At the front of a racing quadcopter one upright part joins floor to roof, holds two headlights and the pilot's camera, and takes knocks in crashes. Heights count from its seat on the floor, widths from the centreline. The roof's underside lies at 30.6 mm and ends in a tongue 25 mm wide and 1.5 mm thick, reaching 4.2 mm forward of this part's back face; M2 × 5 screws come through roof and floor at ±10 mm, 2.1 mm ahead of that face. The headlights have M14 × 1 threads and 15.6 mm flanges, at ±22.4 mm and 26.2 mm up. The camera looks out through a 13.2 mm lens barrel centred 17 mm up, and stands on two M2 studs, 3 mm long, at ±11.5 mm and 9.5 mm up. Propeller tips sweep to 34 mm from the centreline, 31.6 mm up. Yearly need: 5,000.

Fine threads in three directions and knocks in crashes point to metal. I mill it from aluminium 6061-T6, which taps cleanly and anodises well.

A thickness of 5.5 mm gives the lamp threads a hold and leaves metal on both sides of the M2 holes in the top and bottom edges. The top ones run out into the windows below them and so hold 4.4 mm of thread; the bottom ones are threaded 4.3 mm deep. Both are more than the screws enter. The stud holes in the back are blind, so the front stays whole there.

Round each lamp thread only 2.2 mm of ring remains, because the propeller tips are near: they pass it by 3.6 mm.

A recess 4.3 mm deep takes the roof's tongue behind a 1.2 mm lip, which covers the roof's edge. The camera opening, 17 × 19.6 mm, clears the barrel by 1.9 mm at each side. Further windows lighten the plate, and their corner radii of at least 1.1 mm suit a small end mill.

The part in FreeCAD (millimetres):

```python
"""Nose plate. x across the aircraft, y up; z = 0 is the back, and the front lies toward -z."""

import math
import FreeCAD as App
import Part
from FreeCAD import Vector

SIDES = (-1, 1)
PLATE_T = 1.5
PAD_T = 2
FILM_T = 0.2  # insulates the main board from its backing
BOARD_T = 1.6
BELLY = 37.8
ARM_H = 27
FILM_Z = BELLY + PLATE_T
BOARD_Z = FILM_Z + FILM_T
DECK = BOARD_Z + BOARD_T
CEILING = DECK + ARM_H + PAD_T
NOSE_X, NOSE_T, NOSE_LIP, REBATE_W = -79, 5.5, 1.2, 28.4
NOSE_SCREW_X, NOSE_SCREW_Y = -81.1, 10
LAMP_Y, LAMP_Z, LAMP_RIM_R = 22.4, 26.2, 9.2
NOSE_EDGE = [(14, 0, 1), (16.3, 11.5, 10), (22, 19), (19, 33.4), (7, 32.6, 8), (0, 34.8, 12)]
NOSE_WINDOW = [(8.2, 26.2, 1.1), (12, 26.2, 1.1), (12.9, 21.5, 6), (16.6, 17, 1.1), (10, 12.6, 1.1), (10.5, 20, 8)]
LENS_Z, LENS_HOLE = 17, (17, 19.6)
SMILE_R, SMILE_W, SMILE_ARC = 12.1, 2.4, 50
CAMERA_Y = 11.5
CAMERA_Z = 9.5
NOSE_TOP_HOLE, NOSE_LOW_HOLE, NOSE_BACK_HOLE = (5.2, 6), (4.3, 5.6), (3.4, 4.2)  # M2: thread and drill depth; the top holes run out into the windows after 4.4
LAMP_THREAD = 14


def rounded(corners):
    """A face through corners (x, y) or (x, y, radius)."""
    points, ends, edges = [Vector(c[0], c[1], 0) for c in corners], [], []
    for k, (c, p) in enumerate(zip(corners, points)):
        back, on = (points[k - 1] - p).normalize(), (points[(k + 1) % len(points)] - p).normalize()
        r, half = c[2] if len(c) > 2 else 0, math.acos(max(-1, min(1, back.dot(on)))) / 2
        crown = p + (back + on).normalize() * (r / math.sin(half) - r) if r else None
        ends.append((p + back * (r / math.tan(half)), crown, p + on * (r / math.tan(half))))
    for k, (start, crown, end) in enumerate(ends):
        if (start - ends[k - 1][2]).Length > 1e-6:
            edges.append(Part.makeLine(ends[k - 1][2], start))
        if crown is not None:
            edges.append(Part.Arc(start, crown, end).toShape())
    return Part.Face(Part.Wire(edges))


def about_y(half):
    return half + [(-c[0], *c[1:]) for c in half[::-1] if c[0]]


def tapped(d, pitch, thread, drill):
    """A blind tapped hole, down from z = 0, with the point of a 140 degree drill."""
    core = (d - pitch) / 2
    point = core * math.tan(math.radians(20))
    hole = Part.makeCylinder(d / 2, thread, Vector(0, 0, -thread))
    hole = hole.fuse(Part.makeCylinder(core, drill - thread, Vector(0, 0, -drill)))
    hole = hole.fuse(Part.makeCone(0, core, point, Vector(0, 0, -drill - point)))
    return hole.removeSplitter()


def nose_blank():
    blank = rounded(about_y(NOSE_EDGE)).extrude(Vector(0, 0, -NOSE_T))
    rim = Part.makeCylinder(LAMP_RIM_R, NOSE_T, Vector(LAMP_Y, LAMP_Z, 0), Vector(0, 0, -1))
    blank = blank.fuse(rim).fuse(rim.mirror(Vector(0, 0, 0), Vector(1, 0, 0))).removeSplitter()
    corners = []
    for e in blank.Edges:
        c = e.CenterOfMass
        on_rim = abs(math.hypot(abs(c.x) - LAMP_Y, c.y - LAMP_Z) - LAMP_RIM_R) < 0.01
        if e.BoundBox.ZLength > NOSE_T / 2 and on_rim and abs(c.y - LAMP_Z) > 0.01:
            corners.append(e)
    return blank.makeFillet(2.5, corners)


def lens_window():
    r, half = LENS_HOLE[0] / 2, (LENS_HOLE[1] - LENS_HOLE[0]) / 2
    low, high = LENS_Z - half, LENS_Z + half
    return Part.Face(Part.Wire([
        Part.makeLine(Vector(r, low, 0), Vector(r, high, 0)),
        Part.Arc(Vector(r, high, 0), Vector(0, high + r, 0), Vector(-r, high, 0)).toShape(),
        Part.makeLine(Vector(-r, high, 0), Vector(-r, low, 0)),
        Part.Arc(Vector(-r, low, 0), Vector(0, low - r, 0), Vector(r, low, 0)).toShape(),
    ]))


def smile_window():
    low = LENS_Z - (LENS_HOLE[1] - LENS_HOLE[0]) / 2
    inner, outer = SMILE_R - SMILE_W / 2, SMILE_R + SMILE_W / 2
    turn = math.radians(SMILE_ARC / 2)

    def at(r, a):
        return Vector(r * math.sin(a), low - r * math.cos(a), 0)

    right = at(SMILE_R, turn) + Vector(math.cos(turn), math.sin(turn), 0) * (SMILE_W / 2)
    left = Vector(-right.x, right.y, 0)
    return Part.Face(Part.Wire([
        Part.Arc(at(outer, -turn), at(outer, 0), at(outer, turn)).toShape(),
        Part.Arc(at(outer, turn), right, at(inner, turn)).toShape(),
        Part.Arc(at(inner, turn), at(inner, 0), at(inner, -turn)).toShape(),
        Part.Arc(at(inner, -turn), left, at(outer, -turn)).toShape(),
    ]))


def nose_windows():
    sides = [rounded([(s * y, z, r) for y, z, r in NOSE_WINDOW]) for s in SIDES]
    return [lens_window(), *sides, smile_window()]


def nose_rebate():
    """The top plate's tongue lies in it."""
    return rounded(about_y([(REBATE_W / 2, CEILING - BOARD_Z, 1.6), (REBATE_W / 2, CEILING - BOARD_Z + 8, 1.6)]))


nose = nose_blank()
for window in nose_windows():
    nose = nose.cut(window.extrude(Vector(0, 0, -NOSE_T)))
nose = nose.cut(nose_rebate().extrude(Vector(0, 0, -(NOSE_T - NOSE_LIP))))
for s in SIDES:
    nose = nose.cut(Part.makeCylinder(LAMP_THREAD / 2, NOSE_T, Vector(s * LAMP_Y, LAMP_Z, -NOSE_T)))
    nose = nose.cut(tapped(2, 0.4, *NOSE_BACK_HOLE).translated(Vector(s * CAMERA_Y, CAMERA_Z, 0)))
    for y, turn, depths in ((CEILING - BOARD_Z, -90, NOSE_TOP_HOLE), (0, 90, NOSE_LOW_HOLE)):
        hole = tapped(2, 0.4, *depths).rotated(Vector(0, 0, 0), Vector(1, 0, 0), turn)
        nose = nose.cut(hole.translated(Vector(s * NOSE_SCREW_Y, y, NOSE_SCREW_X - NOSE_X)))

result = nose.removeSplitter()
Part.show(result)
```
